A toy robot is switched on and off by a round button in its chest. The button sits on the stem of a latching push switch.

Measured forwards from the seat on the inside of the chest shell:
- The shell has a round hole, 12.3 mm at the seat and slightly wider outwards. Its outer face is at 3.4 mm.
- The switch stem is 3 × 2 mm and its tip rests at 2.6 mm. It travels 2 mm back and must return fully to its own stop.
- The switch body is 7 × 7 mm with 0.8 mm corner radii. Its top is at −2.4 mm.
- The boss round the hole is 15 mm across.

Other needs:
- Pressed by children's fingers; must not come out through the hole.
- Looks like silver metal.
- Dry indoor use.
- 200,000 a year.

The button has to ride on the stem, stay behind the shell and pass over the switch body when pressed. I mould it in ABS, which takes the silver spray well.

The face is 12 mm across and stands about 1 mm proud of the chest. A 14.2 mm flange behind the hole keeps it in. At rest the flange stands 0.3 mm clear of its seat, so the switch reaches its own stop first.

A central boss grips the last 2.4 mm of the stem in a socket 0.04 mm undersize. Around the boss the button is hollow, 9.8 mm across at the mouth. The corners of the switch body reach 4.6 mm from the centre, so the flange passes round them. At full travel the boss still clears the body by 0.6 mm.

The mould parts at the flange, so the visible face has no seam.

The model, in FreeCAD:

```python
"""Chest button. Drawn from the face of its flange; it is pressed on the switch's stem."""

import math

import FreeCAD as App
import Part
from FreeCAD import Vector

PLAY = 0.15  # a side, between pieces that move
BUTTON_D = 12
BUTTON_SEAT = 25.6
BUTTON_TIP = 30.1
BUTTON_FLANGE = 1.1
BUTTON_FACE = BUTTON_SEAT - 2 * PLAY  # the flange stands clear of its seat, so that the switch comes right out
MAIN_BOARD_X = 15
MAIN_BOARD_T = 1.2
SWITCH_H = 12
SWITCH_STEM = (3, 2)

r, high, stem = BUTTON_D / 2, BUTTON_TIP - BUTTON_FACE, MAIN_BOARD_X + MAIN_BOARD_T + SWITCH_H - BUTTON_FACE

points = [(r - 1.7, high - 0.7), (r - 1.5, high - 1), (r - 1.1, high - 0.6), (r - 0.5, high - 0.6), (r - 0.05, high - 1.1), (r, 0), (r + 1.1, 0), (r + 1.1, -BUTTON_FLANGE), (r - 1.1, -BUTTON_FLANGE), (r - 1.2, high - 2),
          (2.9, high - 1.8), (2.8, stem - 2.4), (0, stem - 2.4), (0, high)]
outline = Part.makePolygon([Vector(x, 0, z) for x, z in points])

# The domed top is level at the axis
dome_r = ((r - 1.7) ** 2 + 0.7 ** 2) / (2 * 0.7)
half = math.atan2(0.7, r - 1.7)
middle = Vector(dome_r * math.sin(half), 0, high - dome_r * (1 - math.cos(half)))
dome = Part.Arc(Vector(0, 0, high), middle, Vector(r - 1.7, 0, high - 0.7)).toShape()

profile = Part.Face(Part.Wire(outline.Edges + [dome]))
button = profile.revolve(Vector(0, 0, 0), Vector(0, 0, 1), 360)

width, depth = SWITCH_STEM[0] - 0.04, SWITCH_STEM[1] - 0.04
button = button.cut(Part.makeBox(width, depth, 4, Vector(-width / 2, -depth / 2, stem - 4)))

result = button
Part.show(result)
```
